In a palletizing robot, a crank at the shoulder tilts the forearm. This link carries the crank's motion up to the forearm's tail. 200 are needed a year.

- Datum: the lower pin's axis and the link's middle plane. The upper pin is parallel to it, 1,360 mm above.
- Each end turns on two taper roller bearings, 75 mm outside and 20 wide, whose outer rings' backs are 4 apart about the middle plane. A 55 × 75 × 8 lip seal lies outside each.
- Both ends stand in forks with a gap of 74.
- Force along the pin line: 26 kN at rest, 84 kN at the drive's peak.
- At one end of travel, a hub of radius 165 has its centre 195 in front of the pin line, 426 above the lower pin. At the other, a hub of radius 100 is 160 in front and 919 above. The space behind is free.
- The forks' roots lie in the link's plane too. At the first end, the lower root's corner is 24 in front of the pin line, 91 above the lower pin. At the other, the upper root's corner is 19 in front and 1,237 above.
- Dusty hall; the bearings are regreased.

The larger hub comes within 195 − 165 = 30 mm of the pin line, while the bearings need eyes of 55 radius. A straight beam as wide as its eyes would strike the hub, so the link bows backward: at mid-length it lies 116 to 254 behind the pin line. Its front edge slopes away from the eyes, and so passes the lower fork's root by just under 4 mm and the upper one's by 11.

The bow costs bending. 26 kN × 0.185 m is 4.8 kN m, about 45 MPa at mid-length and some three times that at the drive's peak. Ductile iron carries this, and sand casting gives the curve at little cost.

The beam is 52 thick. Pockets from both sides leave a 14 web between deep edges, where bending needs the metal, and they draw without cores. The eyes are faced to 68, which leaves 3 a side in the forks. Each is bored from both sides, 32 deep, to a 4 mm rib that sets the bearings apart. A nipple feeds grease through each rib.

The model, in CadQuery:

```python
"""Bowed link."""

import math
import cadquery as cq

LOWER_ARM = 1360
LEAD_IN = 1  # at the mouth of every seat
PRESS = 0.02  # the interference of the bearings' outer rings in the eyes
CLAMP_HOLE = 9  # the castings are screwed to the machine's table through these
M6, M6_CORE = 6, 5
GREASE_WAY = 3
SMALL_OUTER, SMALL_RIB = 75, 66  # 32009
SMALL_BORE = SMALL_OUTER - PRESS
SMALL_SEAT = 32
EYE_WIDTH = 68
LINK_HALF, LINK_WEB, LINK_EYE_R, LINK_FRONT, LINK_REAR = 26, 7, 55, (116, 450), (254, 390)


def outline(*corners):
    """A sketch through corners (x, z, radius), counter-clockwise."""
    sketch = cq.Sketch().polygon([(x, z) for x, z, _ in corners + corners[:1]])
    for x, z, radius in corners:
        if radius:
            sketch = sketch.vertices(cq.selectors.NearestToPointSelector((x, z, 0))).fillet(radius).reset()
    return sketch


def oblong(x, z, width, height, radius):
    return outline(*[(x + a * width / 2, z + b * height / 2, radius) for a, b in ((-1, -1), (1, -1), (1, 1), (-1, 1))])


def mirrored(points):
    return [(x, LOWER_ARM - z, radius) for x, z, radius in points[::-1]]


def tangent_point(corner, side, radius=LINK_EYE_R - 4):
    """Where the line from this corner touches the circle round the lower eye."""
    x, z = corner
    angle = math.atan2(z, x) + side * math.acos(radius / math.hypot(x, z))
    return (radius * math.cos(angle), radius * math.sin(angle), 0)


# The side view; its square ends are buried in the eyes
rear = [tangent_point(LINK_REAR, -1), (*LINK_REAR, 330)]
front = [(*LINK_FRONT, 260), tangent_point(LINK_FRONT, 1)]
side_view = outline(*rear, *mirrored(rear), *mirrored(front), *front)

# The casting: a drafted half with its eyes, mirrored about the middle plane
eyes = (
    cq.Workplane("XZ")
    .pushPoints([(0, 0), (0, LOWER_ARM)])
    .circle(LINK_EYE_R)
    .extrude(EYE_WIDTH / 2, taper=2)
)
link = (
    cq.Workplane("XZ")
    .placeSketch(side_view)
    .extrude(LINK_HALF, taper=2)
    .faces("<Y")
    .edges()
    .fillet(6)
    .union(eyes)
    .mirror("XZ", union=True)
)

# Pockets on both sides of the web
end_pocket = [(16, 112, 12), (78, 98, 12), (206, 334, 16), (118, 394, 16)]
for pocket in (outline(*end_pocket), outline(*mirrored(end_pocket)), oblong(185, LOWER_ARM / 2, 86, 400, 16)):
    core = (
        cq.Workplane("XZ", origin=(0, LINK_HALF + 1, 0))
        .placeSketch(pocket)
        .extrude(LINK_HALF + 1 - LINK_WEB, taper=8)
        .faces("<Y")
        .edges()
        .fillet(6)
    )
    link = link.cut(core).cut(core.mirror("XZ"))

# Bearing seats in the eyes, with a rib between them
half, bore_r, rib_half = EYE_WIDTH / 2, SMALL_BORE / 2, EYE_WIDTH / 2 - SMALL_SEAT
seats = (
    cq.Workplane("XY")
    .polyline([
        (0, -half),
        (bore_r + LEAD_IN, -half),
        (bore_r, -half + LEAD_IN),
        (bore_r, -rib_half),
        (SMALL_RIB / 2, -rib_half),
        (SMALL_RIB / 2, rib_half),
        (bore_r, rib_half),
        (bore_r, half - LEAD_IN),
        (bore_r + LEAD_IN, half),
        (0, half),
    ])
    .close()
    .revolve(360, (0, 0), (0, 1))
)
link = link.cut(seats).cut(seats.translate((0, 0, LOWER_ARM)))

# Clamp holes through the web
clamps = (
    cq.Workplane("XZ")
    .pushPoints([(x, z) for x, rise in ((66, 150), (185, 540)) for z in (rise, LOWER_ARM - rise)])
    .circle(CLAMP_HOLE / 2)
    .extrude(LINK_HALF, both=True)
)
link = link.cut(clamps)

# Grease nipples at the two ends
nipple = (
    cq.Workplane("XY", origin=(0, 0, -LINK_EYE_R))
    .circle(M6 / 2)
    .extrude(7)
    .union(cq.Workplane("XY", origin=(0, 0, -LINK_EYE_R)).circle(M6_CORE / 2).extrude(8.5))
    .union(cq.Workplane("XY", origin=(0, 0, -LINK_EYE_R)).circle(GREASE_WAY / 2).extrude(25))
)
link = link.cut(nipple).cut(nipple.mirror("XY", (0, 0, LOWER_ARM / 2)))

result = link
```
